A vacuum coating machine of up to 1,200 kg stands on a welded frame, and one post design serves all four of its corners. Sizes are in mm from the post's outer lower corner: x along the machine, y across it, z up.

- Long rails, 25 deep and 51 high, butt on the face at x = 25, flush with y = 0, at z = 0 to 51 and 813 to 864.
- Side rails, 25 wide and 51 high, butt on the face at y = 51 at the same two heights.
- On two of the posts a 25 square rail also meets the y = 51 face, at z = 499 to 524.
- A 3 mm cap closes the top and finishes at z = 864.
- On an uneven floor two posts may carry everything: 6 kN each.
- Dry indoor air; visible.
- 100 a year.

The rails fix the outside at 25 x 51 mm, so what I choose is what lies inside it. Rectangular box section in S235 gives every rail a closed, flat wall to be welded to; an angle or channel would leave some of them an open edge.

With a 3 mm wall the section has about 407 mm² of steel. 6 kN then make 15 MPa, and over the post's height the section would buckle only above 50 kN. Strength would allow less, but 3 mm takes a fillet weld without burning through.

The post is cut square at 861 mm, so that the cap brings it to 864. It has no holes and no hand, and therefore fits any corner by turning it round. Sawing stock tube needs no tooling at 100 a year. Powder coating follows once the frame is welded.

The model, in FreeCAD:

```python
"""Corner post."""

import FreeCAD as App
import Part
from FreeCAD import Vector

RAIL_W, RAIL_H, RAIL_WALL, RAIL_R = 25, 51, 3, 4
SKID_H, FRAME_TOP = 76, 940


def rounded_box(w, h, length, r, corner=Vector(0, 0, 0)):
    """A box along Z with its four upright edges rounded."""
    box = Part.makeBox(w, h, length, corner)
    upright = [e for e in box.Edges if e.BoundBox.ZLength > length / 2]
    return box.makeFillet(r, upright)


def frame_tube(w, h, length):
    outer = rounded_box(w, h, length, RAIL_R)
    inner = rounded_box(w - 2 * RAIL_WALL, h - 2 * RAIL_WALL, length, RAIL_R - RAIL_WALL, Vector(RAIL_WALL, RAIL_WALL, 0))
    return outer.cut(inner)


post = frame_tube(RAIL_W, RAIL_H, FRAME_TOP - SKID_H - RAIL_WALL)

result = post
Part.show(result)
```
